A servo motor's rotor lacks inertia. Add at least 0.0006 kg m² with a wheel on its shaft.

The datum is the front face of the shaft's 42 mm collar, which stops the wheel from behind. Ahead of the collar the shaft has a ground seat of 37.03 mm, js5, 18 mm long. Screw heads stand 18.5 mm ahead of the collar's face, and the fixed winding begins 1.5 mm behind it. Fixed parts leave a free diameter of 98 mm.

The rotor turns at 4,000 rpm. At peak motor torque with no load attached, the wheel takes 14 N m through its seat, in both directions. The rotor is balanced in two planes, and this wheel must offer the front one: correction weights go in from the front, at any angle. 3,000 a year.

Inertia grows with the fourth power of diameter, so I use the width first: 88 mm, which leaves 5 mm all round. With 17 mm of length the wheel weighs 0.65 kg and gives 0.65 x (0.044² + 0.0185²) / 2 = 0.00074 kg m². It stays 1.5 mm clear of the screw heads.

It is a plain disc, turned from free-cutting steel, which is dense, cheap and quick to machine. Bore and rear face are cut in one chucking, so the wheel runs true against the collar.

A press fit drives it. The 37 mm bore has 0.03 mm of interference, and at least 0.016 mm after tolerances. That gives about 38 MPa and, at a friction of 0.12, some 150 N m, ten times the need. No key upsets the balance.

Twelve M5 threads on a 66 mm circle in the front face take balancing screws.

The part in build123d (millimetres):

```python
"""Inertia wheel. Its front face lies at z = 0 and Z points to the rear, so the collar's face is at z = 17."""

import math
from functools import cache
from build123d import *

LEAD_IN = 0.5
TAP_DRILL = {3: 2.5, 4: 3.3, 5: 4.2}
DRILL_PAST = 2.5  # full drill diameter beyond each thread
WHEEL_SEAT_D = 37
WHEEL_D = 88
WHEEL_L = 17
TRIM_HOLES = 12
WHEEL_TRIM_CIRCLE = 66
RING_TRIM_CIRCLE = 37
TRIM_THREAD = 10


def polar(r, angle):
    return r * math.cos(math.radians(angle)), r * math.sin(math.radians(angle))


def slope(length, angle):
    return length * math.tan(math.radians(angle))


WHEEL_TRIMS, RING_TRIMS = ([polar(d / 2, k * 360 / TRIM_HOLES) for k in range(TRIM_HOLES)] for d in (WHEEL_TRIM_CIRCLE, RING_TRIM_CIRCLE))


def outline(corners, plane=Plane.XY):
    """A polygon through corners (x, y) or (x, y, radius)."""
    points = [c[:2] for c in corners]
    if sum(a[0] * b[1] - a[1] * b[0] for a, b in zip(points, points[1:] + points[:1])) < 0:
        points.reverse()
    with BuildSketch(plane) as sketch:
        Polygon(*points, align=None)
        for r in sorted({c[2] for c in corners if len(c) == 3} - {0}):
            spots = [c[:2] for c in corners if c[2:] == (r,)]
            fillet([v for v in sketch.vertices() if any(math.dist((v.X, v.Y), p) < 1e-4 for p in spots)], r)
    return sketch.sketch


def section(corners):
    """A half section (radius, z) to revolve about Z."""
    return outline(corners, Plane.XZ)


def ring(outside, bore, z=0):
    with BuildSketch(Plane.XY.offset(z)) as sketch:
        Circle(outside / 2)
        Circle(bore / 2, mode=Mode.SUBTRACT)
    return sketch.sketch


@cache
def tapped_hole(size, depth):
    """A blind thread down from z = 0, with its tap drill's end and point."""
    r, floor = TAP_DRILL[size] / 2, -depth - DRILL_PAST
    with BuildPart() as hole:
        revolve(section([(0, 0), (size / 2, 0), (size / 2, -depth), (r, -depth), (r, floor), (0, floor - slope(r, 20))]), Axis.Z)
    return hole.part


with BuildPart() as wheel:
    extrude(ring(WHEEL_D, WHEEL_SEAT_D), WHEEL_L)
    chamfer(wheel.edges().filter_by(GeomType.CIRCLE), LEAD_IN)
    with Locations(*WHEEL_TRIMS):
        add(tapped_hole(5, TRIM_THREAD), rotation=(180, 0, 0), mode=Mode.SUBTRACT)

result = wheel.part
```
